This housing, 400 a year, holds the driving pulley of a gantry's belt axis in front of the axis's end plate and takes a belt pull of up to about 1,000 N. From the middle of the pulley shaft, which lies 50 mm above the machine bed, the end plate's face is 80 mm behind, with M5 screws at ±24.5 across and ±12 up; on each side, 31 mm out, a bearing cap or a motor plate's bearing sleeve enters a 60 mm bore by 12 mm, and M5 screws hold the cap or plate on a 50 mm square. The pulley is 54 mm across its flanges and 35 mm wide, and its 30 mm belt runs back through the end plate as two strands, 53.3 mm apart over their backs.

The two bearings must line up, so both their carriers should sit in one bore. I mill the housing from a sawn block of 6061-T6, 123 × 62 × 80 mm, and bore it 60 mm right through. The same bore lets the pulley in from the side, with 3 mm around its flanges.

From the bore a tunnel 39 wide and 59 high runs back to the end plate. The pulley's flanges stay within the bore, 1.5 mm from the bearing carriers. The tunnel leaves almost 3 mm over the belt's middle, but its 9.5 mm corners leave only 1.2 mm at the belt's edges, and about 0.5 mm when the belt runs 1 mm sideways against a flange. The taut belt still clears. The walls beside the tunnel are 11.5 mm thick and take the end plate's M5 threads, 13 mm deep.

The block is 80 mm high, so 10 mm stay free above the bed and 10 mm of metal remain over and under the bore. Behind the bore the tunnel leaves about 2,730 mm² to carry the 1,000 N, which is 0.4 MPa. Both sides have the same four M5 threads, so one housing serves either side of the gantry.

CAD program (OpenSCAD, mm):

```openscad
// X pulley housing.

$fn = 96;

PITCH = 0.8;  // of M5
CORE = 4.2;  // of M5
POINT = 0.3;  // height of a drill's point, by its diameter
LEAD_IN = 0.5;  // chamfer of seats
HOUSING_W = 62;
HOUSING_H = 80;
HOUSING_BORE = 60;
HOUSING_EDGE = 1;
X_HOUSING = [43, 80];
TUNNEL = [39, 59, 9.5];  // the belt's way: width, height, corner radius
TUNNEL_START = 5;
HOUSING_SCREWS = [24.5, 12];
CAP_SCREWS = 25;
SCREW = 5;
CAP_DEPTH = 14;
END_DEPTH = 13;
eps = 0.01;

function four(a, b) = [for (t = [1, -1], s = [1, -1]) [s * a, t * b]];

HOUSING_SPOTS = four(HOUSING_SCREWS[0], HOUSING_SCREWS[1]);
CAP_SPOTS = four(CAP_SCREWS, CAP_SCREWS);

// A tapped blind hole that goes down from z = 0.
module tapped(depth) {
    drilled = depth + 2 * PITCH;  // depth of the drill's full diameter
    rotate_extrude()
        polygon([
            [0, eps], [SCREW / 2, eps], [SCREW / 2, -depth], [CORE / 2, -depth],
            [CORE / 2, -drilled], [0, -drilled - POINT * CORE]
        ]);
}

// The bore along y, with a lead-in at both ends.
module seat(d, width) {
    r = d / 2;
    h = width / 2;
    rotate([90, 0, 0])
        rotate_extrude($fn = 240)
            polygon([
                [0, -h - eps], [r + LEAD_IN + eps, -h - eps], [r, -h + LEAD_IN],
                [r, h - LEAD_IN], [r + LEAD_IN + eps, h + eps], [0, h + eps]
            ]);
}

module tunnel_outline() {
    offset(r = TUNNEL[2])
        square([TUNNEL[0] - 2 * TUNNEL[2], TUNNEL[1] - 2 * TUNNEL[2]], center = true);
}

// A block with chamfers around its two y faces.
module block(length) {
    hull() {
        cube([length, HOUSING_W - 2 * HOUSING_EDGE, HOUSING_H], center = true);
        cube([length - 2 * HOUSING_EDGE, HOUSING_W, HOUSING_H - 2 * HOUSING_EDGE], center = true);
    }
}

module housing_holes(behind) {
    for (p = CAP_SPOTS) {
        // left cap
        translate([p[0], HOUSING_W / 2, p[1]]) rotate([-90, 0, 0]) tapped(CAP_DEPTH);
        // right cap
        translate([p[0], -HOUSING_W / 2, p[1]]) rotate([90, 0, 0]) tapped(CAP_DEPTH);
    }
    // end plate
    for (p = HOUSING_SPOTS)
        translate([behind, p[0], p[1]]) rotate([0, 90, 0]) tapped(END_DEPTH);
}

module housing(before, behind) {
    difference() {
        translate([(behind - before) / 2, 0, 0]) block(before + behind);
        seat(HOUSING_BORE, HOUSING_W);
        translate([TUNNEL_START, 0, 0])
            rotate([90, 0, 90])
                linear_extrude(behind) tunnel_outline();
        housing_holes(behind);
    }
}

housing(X_HOUSING[0], X_HOUSING[1]);
```
